We need the back, top and sides of a robot's head, which also hold its ranging sensor.

The head sits on a flat neck plate. Take the plate's top as height 0 and the head's centre as y 0, with y pointing back. M3 screws come up through the plate at x ±15, y 5.3 for this part. A separate flat face, 47 wide, 39.5 high and 1.5 thick, closes the front; its outside is at y -14, and its own foot covers the plate forward of centre.

The sensor board is 45 x 19 mm, with M3 holes at x ±19.4, height 31, and its rear face belongs at y 0. Its plug points backward at x -11, height 21, and the lead runs down behind the head. Keep the head within 60 mm wide and 30 deep. It gets dropped with a robot of up to 2 kg. 300 a year.

A box open at the front can come from one blank, so I laser-cut and fold it from 1.5 mm aluminium 5052-H32, anodised black. It is 56 mm wide and 26.2 deep; the face brings the head to 28.

The board is 45 mm wide and the face 47, so the sides stand outside both and then bend in by 30 degrees as cheeks. They stop 0.3 mm behind the face. The top folds forward from the back and is trimmed to the same plan.

The foot folds forward too, 42 mm wide, and ends 0.3 mm short of the centre, clear of the face's foot. It has two 4.2 mm holes for clinch nuts, so the neck screws need no nut held inside a closed head.

Two more such holes in the back, at height 31, take the board's standoffs. Below them a 34 x 18 mm window lets the sensor's plug and lead out to the rear.

CAD program (CadQuery, mm):

```python
"""Head shell. Its bevelled cheeks close in on the face."""

import math
import cadquery as cq

HEIGHT = 378.35
HEAD_RISE = 52.53  # top of the chest to top of the head
T = 1.5
R = 1.5  # inside its bends
SETBACK = T + R  # outer face to the start of a square bend
SEAM = 0.3  # between edges that meet
CLINCH_HOLE = 4.2
CHEST_TOP = HEIGHT - HEAD_RISE
DECK_TOP, NECK_H = CHEST_TOP + T, 10
HEAD_Z = DECK_TOP + NECK_H + T
HEAD_H = HEIGHT - HEAD_Z
HEAD_X, FACE_X, HEAD_BEVEL = 28, 23.5, 60
HEAD_Y = 14  # half the depth
EYE_Z = 23.8
HEAD_FOOT, HEAD_WINDOW, HEAD_WINDOW_Z = (15, 5.3), (34, 18, 3), 15.8
SONAR_POST = (19.4, 7.2)
SIDES = (1, -1)


def sin(degrees):
    return math.sin(math.radians(degrees))


def cos(degrees):
    return math.cos(math.radians(degrees))


def tan(degrees):
    return math.tan(math.radians(degrees))


def symmetric(*half):
    """An outline from the corners (u, v) or (u, v, radius) of its half at +u."""
    corners = [*half, *[(-c[0], *c[1:]) for c in reversed(half)]]
    points = [c[:2] for c in corners]
    shape = cq.Sketch().polygon([*points, points[0]])
    for u, v, radius in (c for c in corners if len(c) == 3):
        corner = cq.selectors.NearestToPointSelector((u, v, 0))
        shape = shape.reset().vertices(corner).fillet(radius)
    return shape.reset()


def either(u, v):
    return [(u, v), (-u, v)]


def fold(wall, at, toward, width, angle=90):
    """A bend of one thickness's radius for the sheet on the plane wall, at the edge whose middle is at; it folds to the plane's +z.
    Gives the bend and the plane of the next wall: u along the bend, v away from its end."""
    away = wall.xDir * toward[0] + wall.yDir * toward[1]
    along, root = away.cross(wall.zDir), wall.toWorldCoords(at)
    centre = root + wall.zDir * (2 * T)
    bend = (
        cq.Workplane(cq.Plane(root + wall.zDir * (T / 2), along, away))
        .rect(width, T)
        .revolve(angle, (0, -1.5 * T), (1, -1.5 * T))
    )
    normal = wall.zDir * cos(angle) - away * sin(angle)
    return bend, cq.Plane(centre - normal * (2 * T), along, normal)


def flange(width, length, corner=2):
    """The outline of a plain flange on the plane that fold gives."""
    return symmetric((width / 2, 0), (width / 2, length, corner))


def sheet(plane, shape):
    return cq.Workplane(plane).placeSketch(shape).extrude(T)


flat, half, turn = HEAD_X - SETBACK, HEAD_H / 2 - SETBACK, 90 - HEAD_BEVEL
back = cq.Plane((0, HEAD_Y, HEAD_H / 2), (1, 0, 0), (0, -1, 0))
bevel, knuckle = (HEAD_X - FACE_X) * tan(HEAD_BEVEL), SETBACK * tan(turn / 2)
side, cheek = 2 * HEAD_Y - SETBACK - bevel - knuckle, (bevel - T - SEAM) / sin(HEAD_BEVEL) - knuckle

window = (
    cq.Workplane(back)
    .center(0, HEAD_WINDOW_Z - HEAD_H / 2)
    .rect(*HEAD_WINDOW[:2])
    .extrude(T)
    .edges("|Y")
    .fillet(HEAD_WINDOW[2])
)
shell = (
    cq.Workplane(back)
    .rect(2 * flat, 2 * half)
    .pushPoints(either(SONAR_POST[0], EYE_Z - HEAD_H / 2 + SONAR_POST[1]))
    .circle(CLINCH_HOLE / 2)
    .extrude(T)
    .cut(window)
)

for s in SIDES:
    bend, wall = fold(back, (s * flat, 0), (s, 0), 2 * half - 1)
    outline = symmetric((half - 0.5, 0), (half - 0.5, 0.5), (HEAD_H / 2, 0.5, 1), (HEAD_H / 2, side))
    shell = shell.union(bend).union(sheet(wall, outline))
    bend, face = fold(wall, (0, side), (0, 1), HEAD_H, turn)
    shell = shell.union(bend).union(sheet(face, flange(HEAD_H, cheek, 0.5)))

bend, top = fold(back, (0, half), (0, 1), 2 * flat - 1)
edge = HEAD_X - T - 0.5
outline = symmetric(
    (flat - 0.5, 0),
    (flat - 0.5, 0.5),
    (edge, 0.5, 0.9),
    (edge, side, 1),
    (FACE_X - 1.2, 2 * HEAD_Y - SETBACK - T - SEAM, 1),
)
shell = shell.union(bend).union(sheet(top, outline))

bend, foot = fold(back, (0, -half), (0, -1), 2 * flat - 8)
outline = (
    flange(2 * flat - 8, HEAD_Y - SETBACK - SEAM)
    .push(either(HEAD_FOOT[0], HEAD_Y - SETBACK - HEAD_FOOT[1]))
    .circle(CLINCH_HOLE / 2, mode="s")
    .reset()
)
shell = shell.union(bend).union(sheet(foot, outline))

result = shell
```
